Both rear rotors of a toy quadcopter turn together by hand through 90°, from level for flight to upright for pushing. Design their carrier, 100,000 a year. Measure from the fold axis and the craft's mid-plane. The rotor axes cross the fold axis at x ±36 mm. Bearings of 7.5 mm bore lie from 4.55 to 6 mm on each side. Stop posts 1.8 mm wide stand 5.3 to 8.2 mm fore and aft, their tops level with the axis. A sprung hump 3.8 mm under the axis pushes up with 7 N at either stop and 15 N between. Each motor is 8 x 16 mm, with two 0.7 mm leads and a fitted 4.25 x 3.2 mm plug, and must stay when its 51 mm propeller is pulled off. The leads go to a board inside the craft, whose edge lies 13 mm fore of the axis. Thrust is 0.27 N a rotor. Apart from the axle, stay within 29.8 mm of those crossings. Expect spray and knocks.

One moulding keeps both rotors at the same angle. It is PP, which takes knocks and lets the motor catches flex, and it is injection moulded lying flat.

The 7.2 mm axle has 0.3 mm of play in its bearings. A middle lug of 7.4 mm radius has two flat faces a quarter turn apart, which meet the posts. Collars beside it stop 0.25 mm short of each bearing and locate the axle sideways. The cam rises from two steep knees to one crest, about 5.5 mm from the axis and halfway through the turn, so the hump drives the part to either stop.

Each ring is 58.4 mm across and 0.85 mm thick, more toward the axle, and a wall meets it before the blade. The can is pressed into a 7.9 mm seat, and three barbs reach 0.6 mm over its front. Its plug passes a 4.8 x 3.7 mm hole in the pod's floor. The leads lie in the wide spoke's open channel and a groove under the axle.

The part in FreeCAD (millimetres):

```python
"""Rear carrier."""

import math
import FreeCAD as App
import Part
from FreeCAD import Vector

SIDES = (-1, 1)
DRAFT = 1
FRAME_WALL = 0.85
REAR_X = 36
FOLD = 90
RING_R, RING_LOW = 26.1, -2.6
LIP_R, LIP_Z, LIP_EDGE, FLARE_Z = 29.2, 4.5, 0.8, 0.5
SPOKE_ANGLES, SPOKE_W, SPOKE_H = (120, 240), 1.9, 2.6
ARM_W, ARM_H, CHANNEL_W, CHANNEL_H = 4.0, 4.0, 1.8, 3.0  # the wide spoke is a channel for the leads
SPOKE_FLAT_R, SPOKE_ROOT_R, SPOKE_ROOT_Z, SPOKE_SWEEP = 24.5, 3, -8.2, 70
PINCH_W, PINCH_AT = 1.3, (2.9, 8, 17)  # ribs in the channel pinch the pair of leads at these radii
POD_R, POD_TOP, POD_WAIST, POD_FOOT, POD_ROUND, POD_RIB = 5.15, 1.6, -7.6, -17.5, 1.8, 0.55  # the foot stands 1 clear of the leads
POD_BORE, POD_SEAT_H = 7.9, 2.2  # the can is pressed into a short seat, and three catches hold its front
PLUG_WAY = (4.8, 3.7)  # a motor's plug passes the pod's floor by this opening
CATCH_ANGLES = (60, 180, 300)
CATCH_W, CATCH_R, CATCH_ROOT, CATCH_KNEE, CATCH_SLIT, CATCH_SLIT_Z = 3.0, 5.5, -5.2, -4.3, 1.0, -4.2
CATCH_RIB_W, CATCH_RIB_H = 0.6, 0.25  # along both edges of a catch
BARB, BARB_H, BARB_PLAY = 0.6, 1.4, 0.2
WINDOW_W, WINDOW_R, WINDOW_TOP = 2.2, 3.2, -8.4
MOTOR_D = 8
MOTOR_L = 16
MOTOR_Z = 2  # front face of the can, in the duct
AXLE_D = 7.2
AXLE_GROOVE_Z = -1.7
CAM_X, CAM_KNEE_R = 2.4, 0.7
CAM_CORE = (-1.5, 1.5, 0.3, 1.9)  # a pocket from above keeps the walls there thin: from x, to x, from y, to y
CAM = [(3, 0), (4.5, 6), (5, 25), (5.5, FOLD / 2)]  # foot, knee, flank and crest: radius, and angle from the hump in flight
NECK_D, NECK_X, NECK_FLARE = 5.2, 4.3, 1.8  # beside the cam the leads wind round a neck, open to the side
LUG_W, LUG_R, COLLAR_LUG_R = 2.6, 7.4, 5.4  # the quadrant that meets the stops, and the two that locate the axle between its bearings
ROOT_OFFSET = 3.5  # a rear ring's wall thickens toward the axle, along a circle this far off its centre


def lean(height, angle=DRAFT):
    return height * math.tan(math.radians(angle))


def post(x, y, z0, z1, d, angle=DRAFT):
    """A round boss or hole, d across at z0, narrowing toward z1."""
    base, way, h = Vector(x, y, z0), Vector(0, 0, 1 if z1 > z0 else -1), abs(z1 - z0)
    if angle:
        return Part.makeCone(d / 2, d / 2 - lean(h, angle), h, base, way)
    return Part.makeCylinder(d / 2, h, base, way)


def rounded_outline(centre, half_x, half_y, r):
    """A level rectangle with round corners."""
    arcs = []
    for i, (sx, sy) in enumerate([(1, 1), (-1, 1), (-1, -1), (1, -1)]):
        corner = centre + Vector(sx * (half_x - r), sy * (half_y - r), 0)
        arcs.append(Part.ArcOfCircle(Part.Circle(corner, Vector(0, 0, 1), r), i * math.pi / 2, (i + 1) * math.pi / 2))
    edges = []
    for arc, following in zip(arcs, arcs[1:] + arcs[:1]):
        edges += [arc.toShape(), Part.LineSegment(arc.EndPoint, following.StartPoint).toShape()]
    return Part.Wire(edges)


def pad(x0, x1, y0, y1, z0, z1, r=0, angle=DRAFT):
    """A block or pocket with this outline at z0, narrowing toward z1."""
    x, y, w, d, h = (x0 + x1) / 2, (y0 + y1) / 2, abs(x1 - x0) / 2, abs(y1 - y0) / 2, abs(z1 - z0)
    t = lean(h, angle)
    if r:
        return Part.makeLoft([rounded_outline(Vector(x, y, z0), w, d, r),
                              rounded_outline(Vector(x, y, z1), w - t, d - t, r - t)], True, True)
    # a wedge narrows along its y
    block = Part.makeWedge(-w, 0, -d, -d + t, -w + t, w, h, d, d - t, w - t)
    block.Placement = App.Placement(Vector(x, y, z0), App.Rotation(Vector(1, 0, 0), 90 if z1 > z0 else -90))
    return block


def rod(x0, x1, d, y=0, z=0):
    """A cylinder along x."""
    return Part.makeCylinder(d / 2, abs(x1 - x0), Vector(min(x0, x1), y, z), Vector(1, 0, 0))


def polygon(points):
    """A face on the XZ plane."""
    corners = [Vector(x, 0, z) for x, z in points]
    return Part.Face(Part.makePolygon(corners + corners[:1]))


def outline(curves):
    return Part.Face(Part.Wire([c.toShape() for c in curves]))


def both_ways(face, half):
    """A face on the XZ plane, run through it both ways."""
    return face.translated(Vector(0, -half, 0)).extrude(Vector(0, 2 * half, 0))


def prism(points, half):
    """A polygon drawn on the XZ plane and run through it both ways."""
    return both_ways(polygon(points), half)


def turning(profile):
    """A polygon of (radius, z) revolved about z."""
    return polygon(profile).revolve(Vector(0, 0, 0), Vector(0, 0, 1), 360)


def turned(shape, *angles):
    return [shape.rotated(Vector(0, 0, 0), Vector(0, 0, 1), a) for a in angles]


def tangent_arc(before, start, end):
    """The arc from start to end that carries on smoothly from the line before it."""
    chord = end - start
    length = chord.Length
    middle = (start - before).normalize() + chord * (1 / length)
    return Part.Arc(start, start + middle * (length / middle.dot(middle)), end)


def spoke_sweep(h):
    """The arc that runs so high above the spokes' underside, from the ring in to the pod."""
    start, end = Vector(SPOKE_FLAT_R, 0, RING_LOW + h), Vector(SPOKE_ROOT_R, 0, SPOKE_ROOT_Z + h)
    chord = end - start
    sagitta = SPOKE_SWEEP - math.sqrt(SPOKE_SWEEP ** 2 - (chord.Length / 2) ** 2)
    down = Vector(-chord.z, 0, chord.x).normalize()
    return Part.Arc(start, (start + end) * 0.5 + down * sagitta, end)


def spoke_band(low, high, outer):
    """The band between two heights above the spokes' swept underside, from the pod out to a radius."""
    outer_low, outer_high = Vector(outer, 0, RING_LOW + low), Vector(outer, 0, RING_LOW + high)
    under, over = spoke_sweep(low), spoke_sweep(high)
    return outline([
        Part.LineSegment(outer_low, Vector(SPOKE_FLAT_R, 0, RING_LOW + low)),
        under,
        Part.LineSegment(Vector(SPOKE_ROOT_R, 0, SPOKE_ROOT_Z + low), Vector(SPOKE_ROOT_R, 0, SPOKE_ROOT_Z + high)),
        over,
        Part.LineSegment(Vector(SPOKE_FLAT_R, 0, RING_LOW + high), outer_high),
        Part.LineSegment(outer_high, outer_low),
    ])


def spoke(width, height, radius):
    bar = both_ways(spoke_band(0, height, RING_R + FRAME_WALL / 2), width / 2)
    along = [e for e in bar.Edges if abs(e.CenterOfMass.y) > width / 4 and e.BoundBox.XLength > 0.1]
    return bar.makeFillet(radius, [e for e in along if e.BoundBox.ZMax > RING_LOW + height - 0.1])


def channel(outer):
    """The lead way: across the pod's floor, up its wall and out under the wide spoke, less the ribs that pinch the leads."""
    top, low = RING_LOW + CHANNEL_H + 0.1, POD_FOOT - 2
    way = both_ways(spoke_band(-2, CHANNEL_H, outer), CHANNEL_W)
    way = way.fuse(pad(0.5, POD_R + POD_RIB + 1, -CHANNEL_W, CHANNEL_W, POD_FOOT - 1, SPOKE_ROOT_Z, angle=0)).removeSplitter()
    way = way.common(pad(0, outer + 1, -CHANNEL_W / 2, CHANNEL_W / 2, top, low, angle=-0.6))
    for r in PINCH_AT:
        pinch_z = MOTOR_Z - MOTOR_L if r < POD_R else SPOKE_ROOT_Z + CHANNEL_H + lean(r - SPOKE_ROOT_R, 20)
        way = way.cut([post(r, side * (PINCH_W / 2 + 0.6), pinch_z + 1, pinch_z - 5, 1.25, 0.6) for side in SIDES])
    return way


def pod_rib(width):
    """Runs down the pod under a spoke."""
    rib = pad(MOTOR_D / 2 - 0.5, POD_R + POD_RIB, -width / 2, width / 2, SPOKE_ROOT_Z + 1.4, POD_FOOT + POD_ROUND / 2, angle=0.6)
    low_outer = max(rib.Edges, key=lambda e: e.CenterOfMass.x - e.CenterOfMass.z)
    return rib.makeChamfer(2 * POD_RIB, [low_outer])


def pod_window():
    """The slot under a catch: it shows the can, drains the pod, and lets in the steel that forms the barb."""
    # it runs out through the pod's foot
    slot = pad(WINDOW_R, POD_R + 1, -WINDOW_W / 2, WINDOW_W / 2, POD_FOOT - 1, WINDOW_TOP, angle=0.6)
    return slot.makeFillet(0.7, [e for e in slot.Edges
                                 if e.CenterOfMass.z > WINDOW_TOP - 0.01 and abs(e.CenterOfMass.y) > WINDOW_W / 4])


def duct():
    bore, hook = POD_BORE / 2, MOTOR_Z + BARB_PLAY
    tab = [(bore - 1, CATCH_ROOT), (POD_R - 0.3, CATCH_ROOT), (CATCH_R + CATCH_RIB_H, CATCH_KNEE), (POD_R - 0.15 + CATCH_RIB_H, hook + BARB_H), (bore - 1, hook + BARB_H)]
    between_ribs = [(CATCH_R + 0.02, CATCH_ROOT + 0.3), (CATCH_R + 1, CATCH_ROOT + 0.3), (CATCH_R + 1, hook + BARB_H), (POD_R - 0.15, hook + BARB_H)]
    flute = CATCH_W / 2 - CATCH_RIB_W
    barb = [(MOTOR_D / 2 - BARB, hook), (bore, hook), (bore + 0.22, WINDOW_TOP + 0.5), (bore + 0.45, WINDOW_TOP + 0.5),
            (bore + 0.45, hook + BARB_H), (bore + 0.28, hook + BARB_H), (MOTOR_D / 2 - BARB, hook + 0.3)]
    way_l, way_w = (size / 2 for size in PLUG_WAY)

    # ring with its bell mouth
    inner = Vector(RING_R, 0, RING_LOW), Vector(RING_R + lean(FLARE_Z - RING_LOW), 0, FLARE_Z)
    outer = Vector(RING_R + FRAME_WALL, 0, RING_LOW), Vector(RING_R + FRAME_WALL + lean(-RING_LOW), 0, 0)
    lip = [Vector(LIP_R - FRAME_WALL, 0, LIP_Z), Vector(LIP_R - 0.3, 0, LIP_Z), Vector(LIP_R, 0, LIP_Z - 0.3), Vector(LIP_R, 0, LIP_Z - LIP_EDGE)]
    ring = outline([
        Part.LineSegment(*inner),
        tangent_arc(*inner, lip[0]),
        *(Part.LineSegment(a, b) for a, b in zip(lip, lip[1:])),
        tangent_arc(*outer, lip[-1]),
        Part.LineSegment(*outer),
        Part.LineSegment(outer[0], inner[0]),
    ]).revolve(Vector(0, 0, 0), Vector(0, 0, 1), 360)

    pod = turning([(0, POD_TOP), (POD_R - lean(POD_TOP - POD_WAIST), POD_TOP), (POD_R, POD_WAIST),
                   (POD_R - lean(POD_WAIST - POD_FOOT), POD_FOOT), (0, POD_FOOT)])
    pod = pod.makeFillet(POD_ROUND, [e for e in pod.Edges
                                     if isinstance(e.Curve, Part.Circle) and e.CenterOfMass.z < POD_FOOT + 0.1])

    part = ring.fuse([
        pod,
        spoke(ARM_W, ARM_H, 1.3),
        *turned(spoke(SPOKE_W, SPOKE_H, 0.8), *SPOKE_ANGLES),
        pod_rib(ARM_W - 0.1),
        *turned(pod_rib(SPOKE_W - 0.1), *SPOKE_ANGLES),
        *turned(prism(tab, CATCH_W / 2 + 0.15), *CATCH_ANGLES),
    ]).removeSplitter()
    groove = prism(between_ribs, CATCH_W).common(pad(bore, CATCH_R + 2, -flute, flute, hook + 2, CATCH_ROOT))
    part = part.cut(turned(groove, *CATCH_ANGLES))
    part = part.cut(post(0, 0, hook + 2, MOTOR_Z - MOTOR_L, POD_BORE, 0))  # press fit for the 8 mm can
    part = part.cut(post(0, 0, MOTOR_Z - MOTOR_L + POD_SEAT_H, hook + 2, MOTOR_D + 0.03, -0.65))
    lead_in = turning([(0, POD_TOP - 0.5), (bore - 0.03, POD_TOP - 0.5), (bore + 0.4, POD_TOP + 0.01), (0, POD_TOP + 0.01)])
    part = part.cut(lead_in.cut(turned(prism(tab, CATCH_W / 2 + 0.3), *CATCH_ANGLES)))
    part = part.fuse(turned(prism(barb, WINDOW_W / 2 - 0.15), *CATCH_ANGLES)).removeSplitter()
    for side in SIDES:
        slit = pad(bore - 2, CATCH_R + 1, side * (CATCH_W / 2 - 0.08), side * (CATCH_W / 2 + CATCH_SLIT + 0.08), hook + 2, CATCH_SLIT_Z, angle=0.6)
        part = part.cut(turned(slit, *CATCH_ANGLES))
    part = part.cut(turned(pod_window(), *CATCH_ANGLES))
    return part.cut(pad(-way_l, way_l, -way_w, way_w, POD_FOOT, MOTOR_Z - MOTOR_L, 0.6))


def rear_duct_at(side, shape):
    """In the carrier, which is moulded lying flat about the fold axis."""
    return shape.rotated(Vector(0, 0, 0), Vector(0, 0, 1), 90 + side * 90).translated(Vector(side * REAR_X, 0, 0))


def rear_channel():
    """The lead way grows shallow at the ring, and runs on as a groove under the axle as far as the cam."""
    ramp = [(RING_R - 7, RING_LOW + CHANNEL_H), (RING_R - 1, AXLE_GROOVE_Z), (REAR_X, AXLE_GROOVE_Z), (REAR_X, LIP_Z), (RING_R - 7, LIP_Z)]
    return channel(REAR_X - CAM_X - 0.5).cut(prism(ramp, ARM_W))


def neck(side):
    """What the leads' neck takes off the axle: the groove flares into it, and it runs half way round."""
    x0, x1, out = side * CAM_X, side * NECK_X, AXLE_D
    cut = pad(x0, side * (NECK_X + NECK_FLARE), -CHANNEL_W / 2 + 0.1, out, 0, -out, angle=-0.6)
    cut = cut.cut(pad(x1, side * REAR_X, CHANNEL_W / 2 - 0.1, 2 * out, 0, -out, NECK_FLARE, 0.6))
    cut = cut.fuse(pad(x0, x1, 0.1, out, 0, out, angle=-0.6))
    return cut.cut(rod(-REAR_X, REAR_X, NECK_D))


def reach(point, direction, centre, radius):
    """How far it is from a point inside a circle to the circle."""
    to_centre = centre - point
    along = to_centre.dot(direction)
    return along + math.sqrt(along ** 2 - to_centre.dot(to_centre) + radius ** 2)


def cam_outline():
    """On the axle's middle plane; in flight it points forward and down."""
    foot, knee, flank, crest = [Vector(0, r * math.sin(math.radians(angle)), -r * math.cos(math.radians(angle))) for r, angle in CAM]
    circle = Part.Circle(knee, flank, crest)
    centre, radius = circle.Center, circle.Radius
    inner = radius - CAM_KNEE_R

    # centres of the rounds at the knee and the crest
    rise = (knee - foot).normalize()
    inward = Vector(0, -rise.z, rise.y) * CAM_KNEE_R
    knee_end = foot + rise * reach(foot + inward, rise, centre, inner)
    knee_centre = knee_end + inward
    out = crest * (1 / crest.Length)
    crest_centre = out * reach(Vector(0, 0, 0), out, centre, inner)

    near = [foot, knee_end, knee_centre + (knee - knee_centre).normalize() * CAM_KNEE_R,
            centre + (knee_centre - centre) * (radius / inner), flank,
            centre + (crest_centre - centre) * (radius / inner)]
    far = [Vector(0, -p.z, -p.y) for p in near]

    def flank_curves(p):
        return [Part.LineSegment(Vector(0, 0, 0), p[0]), Part.LineSegment(p[0], p[1]), Part.Arc(p[1], p[2], p[3]), Part.Arc(p[3], p[4], p[5])]

    top = Part.Arc(near[5], crest_centre + out * CAM_KNEE_R, far[5])
    return outline([*flank_curves(near), top, *reversed(flank_curves(far))])


def quadrant(x0, x1, r):
    """Its flat faces lie level with the fold axis, one in flight and one with the rotors upright."""
    return rod(-REAR_X, REAR_X, 2 * r).common(pad(x0, x1, -r - 1, 0.04, 0, r + 1, angle=0.6))


ring_x = REAR_X - RING_R
in_wall = [(RING_R + FRAME_WALL / 2, FLARE_Z), (RING_R + 1.6, LIP_Z - 1.4), (LIP_R - 0.3, LIP_Z - LIP_EDGE + 0.2)]
throat = turning([(0, -AXLE_D), (RING_R + FRAME_WALL / 2, -AXLE_D), *in_wall, (LIP_R - 0.3, AXLE_D), (0, AXLE_D)])
root = post(ROOT_OFFSET, 0, LIP_Z - LIP_EDGE + 0.1, RING_LOW, 2 * (LIP_R - 0.1 - ROOT_OFFSET))

carrier = cam_outline().translated(Vector(-CAM_X - 1, 0, 0)).extrude(Vector(2 * (CAM_X + 1), 0, 0))
carrier = carrier.common(pad(-CAM_X, CAM_X, -AXLE_D, AXLE_D, 0, -AXLE_D, angle=0.6))
carrier = carrier.fuse([rod(-ring_x, ring_x, AXLE_D), quadrant(-LUG_W / 2, LUG_W / 2, LUG_R)]).removeSplitter()
for side in SIDES:
    carrier = carrier.fuse([
        quadrant(side * CAM_X, side * NECK_X, COLLAR_LUG_R),
        rear_duct_at(side, root),
        pad(side * (REAR_X - LIP_R), side * ring_x, -AXLE_D / 2 + 0.02, AXLE_D / 2 - 0.02, 0, LIP_Z - LIP_EDGE + 0.15, angle=0.6),  # fills up to the lip
    ]).removeSplitter()
    carrier = carrier.cut(rear_duct_at(side, throat))
rear_duct, lead_way = duct(), rear_channel()
carrier = carrier.fuse([rear_duct_at(side, rear_duct) for side in SIDES]).removeSplitter()
carrier = carrier.cut([rear_duct_at(side, lead_way) for side in SIDES])
carrier = carrier.cut([*(neck(side) for side in SIDES), pad(*CAM_CORE, AXLE_D / 2, -NECK_D / 2, 0.4)])

result = carrier.removeSplitter()
Part.show(result)
```
